A desktop robot arm turns on this piece, which also carries the upper arm's pivot. Heights are from the table; y runs along the pivot from the turning axis.

- Below: a bore of 48.6 mm, from 31.6 to 37 mm high, with a ring seat inward to 41 mm. The piece turns on it and mustn't lift under 0.10 N m of tilt.
- Turning drive's horn: two arms, 14.2 mm to the tip centres, hub 7 mm, top at 34.8 mm when seated, screw holes at ±12.5 mm. Its centre screw, head 4 mm, goes in from above.
- Upper arm: pivot at 58.5 mm, body between y = −10.5 and 15, 5 mm peg to y = 17, 4.8 mm shaft out to y = −19, sweep radius 15 mm. Round the shaft stands a tower of 11.8 mm, from y = −10.5 to −15. Three flat leads pass beneath.
- Its shaft's horn: 7 mm hub, arm from y = −18.6 to −20.2, last hole 14.5 mm out. It must turn with this piece, up to 0.216 N m.
- The arm goes in and out by hand.
- 400 needed yearly.

The rim must stay down under tilt, so the horn's recess ends at 35.0 mm, 0.2 mm above where the seated horn would reach. The centre screw then draws the piece onto its seat. A 4.8 mm hole lets that screw in from above.

It is printed in PLA, disc down, so that the rim is round. The disc is 48 mm across and 6.8 mm thick, which leaves 3.4 mm above the horn for its two screws.

Two ears stand 31 mm apart and leave 0.5 mm on each side of the arm. They are 20.6 mm wide and follow the disc's round outside. Radii of 10 and 4.5 mm at their feet spread the bending, which runs across the layers.

The near ear holds the horn, pointing down. Four short ribs grip its hub, and a screw through its last hole locks it. The far ear has a blind socket of 5.3 mm, with a ramp and a 0.8 mm barb that the peg snaps over.

The model, in CadQuery:

```python
"""Shoulder. Heights count from the table."""

import math
import cadquery as cq

LEAN = 9.5
SHOULDER_Z = 58.5
CASE_TOP = 5.5
TOWER_D = 11.8
TOWER_TOP = 10
HUB_D = 7
HORN_FOOT = 13.6
HORN_TOP = 15.2
HORN_L = 14.2
HORN_TIP_D = 4
HORN_HOLES = [14.5, 12.5, 10.5, 8.5, 6.5]
HORN_R = HORN_HOLES[1]  # the yaw horn's screws take the second hole from the tip
LOCK_R = HORN_HOLES[0]  # the shoulder horn's lock screw cuts its thread through the last hole and into the ear
LOCK_SCREW_L, COLLAR_D = 6, 4.6
RECESS_PLAY = 0.15
RUN_PLAY = 0.3
LEAD_IN = 0.5
RIB_R = 0.6
HORN_GRIP = 0.1
HUB_RIB_L = 1.2  # short, so that a thumb presses the horn's hub in and it doesn't split the ear between its layers
PILOT = 1.6
PEG_D = 5
PEG_L = 2
PEG_BARB = 0.8
RAMP_X = (3.4, 7.6)
HUB_Y = -17.3  # the middle of a horn's hub in its fork
SWING_X, SWING = 2, -38  # a fork goes on aslant over the shaft and swings shut about a line along the upper arm
STEP_Z = 31.6
WELL_Z = 19.6
DISC_D, DISC_TOP, ACCESS_D = 48, 38.4, 4.8
DISC_FOOT = STEP_Z
HORN_DRAW = 0.2  # the yaw horn stands this far short of its seat on the shaft: its centre screw springs its arms, with about 6 N, and keeps the rim down
YAW_HORN_TOP = WELL_Z + HORN_TOP + HORN_DRAW
YAW_SCREW_D = 1.6  # the yaw horn's two screws enter the disc by two diameters
EAR_W, EAR_TOP, EAR_CORNER, EAR_ROOT, EAR_EDGE, EAR_COVE = 20.6, 69, 5, 10, 1.4, 4.5
FORK_HALF = 15.5  # inner faces of the ears
ARM_NEAR, ARM_FAR = -5, 15
END_PLAY = FORK_HALF + ARM_NEAR - TOWER_TOP  # between a servo's tower and its fork


def side(y, z=0):
    """A workplane across the arm: it shows x and z, and faces the horns' side."""
    return cq.Workplane("XZ", origin=(0, y, z))


def direction(angle):
    """The unit vector at an angle in degrees."""
    return cq.Vector(math.cos(math.radians(angle)), math.sin(math.radians(angle)))


def horn_outline(more=0.0, arms=(0,)):
    """The outline of a horn about its hub, grown by more."""
    hub, tip = HUB_D / 2 + more, HORN_TIP_D / 2 + more
    slope = math.degrees(math.acos((hub - tip) / HORN_L))
    outline = cq.Sketch().circle(hub)
    for arm in arms:
        end = direction(arm) * HORN_L
        a, b = (direction(arm + s * slope) for s in (-1, 1))
        outline = (
            outline.polygon([a * hub, end + a * tip, end + b * tip, b * hub, a * hub])
            .clean()
            .push([(end.x, end.y)])
            .circle(tip)
            .reset()
            .clean()
        )
    return outline


def fork_cuts():
    """What a fork lacks about its axis: the hub's ribbed seat, room for the servo's tower as it swings in, and the peg's socket with its ramp."""
    peg_end = ARM_FAR + PEG_L
    seat_y = ARM_NEAR - HORN_FOOT
    ribs = side(seat_y).polarArray(HUB_D / 2 - HORN_GRIP + RIB_R, 45, 360, 4).circle(RIB_R).extrude(-HUB_RIB_L)
    lead_in = cq.Solid.makeCone(
        HUB_D / 2 - HORN_GRIP - 0.05,
        HUB_D / 2 + 0.1,
        LEAD_IN,
        pnt=cq.Vector(0, seat_y + LEAD_IN, 0),
        dir=cq.Vector(0, -1, 0),
    )
    cuts = side(0).circle(HUB_D / 2 + RECESS_PLAY).extrude(-seat_y).cut(ribs).union(cq.Workplane(obj=lead_in))
    for angle, push in ((SWING, 0), (SWING / 2, END_PLAY)):
        tower = (
            side(ARM_NEAR - TOWER_TOP)
            .circle(TOWER_D / 2 + RUN_PLAY - push / 2)
            .extrude(-(TOWER_TOP - CASE_TOP))
            .rotate((SWING_X, HUB_Y, 0), (SWING_X, HUB_Y, 1), angle)
            .translate((0, -push, 0))
        )
        cuts = cuts.union(tower)
    socket = side(0).circle((PEG_D + RUN_PLAY) / 2).extrude(-peg_end - RUN_PLAY)
    ramp = (
        cq.Workplane("XY")
        .polyline([
            (0, ARM_FAR),
            (EAR_W, ARM_FAR),
            (EAR_W, peg_end),
            (RAMP_X[1], peg_end),
            (RAMP_X[0], peg_end - PEG_BARB),
            (0, peg_end - PEG_BARB),
        ])
        .close()
        .extrude((PEG_D + RUN_PLAY) / 2, both=True)
    )
    return cuts.union(socket).union(ramp)


recess, under, cuts = horn_outline(RECESS_PLAY, (-90,)), horn_outline(RECESS_PLAY, (0, 180)), fork_cuts()

# The ears seen from the side, then the gap between them
ears = (
    cq.Workplane("XZ")
    .moveTo(-DISC_D / 2 - 1, 0)
    .lineTo(DISC_D / 2 + 1, 0)
    .lineTo(DISC_D / 2 + 1, DISC_TOP + 0.3)
    .lineTo(EAR_W / 2 + EAR_ROOT, DISC_TOP + 0.3)
    .tangentArcPoint((-EAR_ROOT, EAR_ROOT))
    .lineTo(EAR_W / 2, EAR_TOP - EAR_CORNER)
    .tangentArcPoint((-EAR_CORNER, EAR_CORNER))
    .lineTo(-EAR_W / 2 + EAR_CORNER, EAR_TOP)
    .tangentArcPoint((-EAR_CORNER, -EAR_CORNER))
    .lineTo(-EAR_W / 2, DISC_TOP + 0.3 + EAR_ROOT)
    .tangentArcPoint((-EAR_ROOT, -EAR_ROOT))
    .lineTo(-DISC_D / 2 - 1, DISC_TOP + 0.3)
    .close()
    .extrude(DISC_D, both=True)
)
shoulder = (
    cq.Workplane("XY", origin=(0, 0, DISC_FOOT))
    .cylinder(EAR_TOP - DISC_FOOT + 1, DISC_D / 2, centered=(True, True, False))
    .intersect(ears)
)
outside = shoulder.faces().sort(lambda f: f.Area())[-1]
shoulder = outside.edges().filter(lambda e: e.BoundingBox().zmin > DISC_TOP - 0.1).fillet(EAR_EDGE)
gap = (
    cq.Workplane("XY")
    .box(2 * DISC_D, 2 * FORK_HALF, EAR_TOP, centered=(True, True, False))
    .edges("|X and <Z")
    .fillet(EAR_COVE)
    .translate((0, 0, DISC_TOP))
)
shoulder = (
    shoulder.cut(gap)
    .edges()
    .filter(lambda e: abs(abs(e.Center().y) - FORK_HALF) < 0.01 and e.Center().z > DISC_TOP + EAR_ROOT)
    .fillet(0.8)
)
shoulder = shoulder.edges("<Z").chamfer(LEAD_IN)

# Near ear: the horn's recess
shoulder = shoulder.cut(side(ARM_NEAR - HORN_FOOT, SHOULDER_Z).placeSketch(recess).extrude(DISC_D / 4))
outside = shoulder.faces().sort(lambda f: f.Area())[-1]
shoulder = shoulder.newObject(list(outside.val().innerWires()[0])).chamfer(LEAD_IN)

# Its lock screw: room for the collar, and the pilot
lock_y, lock_z = ARM_NEAR - HORN_TOP, SHOULDER_Z - LOCK_R
shoulder = shoulder.cut(side(lock_y, lock_z).circle(COLLAR_D / 2 + RECESS_PLAY).extrude(DISC_D / 4))
shoulder = shoulder.cut(side(lock_y, lock_z).circle(PILOT / 2).extrude(-LOCK_SCREW_L))

shoulder = shoulder.cut(cuts.rotate((0, 0, 0), (0, 1, 0), LEAN).translate((0, 0, SHOULDER_Z)))

# Underside: the yaw horn's recess
yaw_plane = cq.Workplane("XY", origin=(0, 0, YAW_HORN_TOP))
shoulder = shoulder.cut(yaw_plane.placeSketch(under).extrude(-HORN_TOP))

# The way to that horn's centre screw, which starts in two bridged steps, and its two pilots
shoulder = (
    shoulder.cut(cq.Workplane("XY", origin=(0, 0, YAW_HORN_TOP)).box(ACCESS_D, HUB_D, 0.8))
    .cut(cq.Workplane("XY", origin=(0, 0, YAW_HORN_TOP)).box(ACCESS_D, ACCESS_D, 1.6))
    .copyWorkplane(cq.Workplane("XY", origin=(0, 0, DISC_TOP)))
    .pushPoints([(0, 0)])
    .cskHole(ACCESS_D, HUB_D, 90, DISC_TOP - DISC_FOOT)
    .pushPoints([(-HORN_R, 0), (HORN_R, 0)])
    .hole(0.8 * YAW_SCREW_D, DISC_TOP - DISC_FOOT)
)

result = shoulder
```
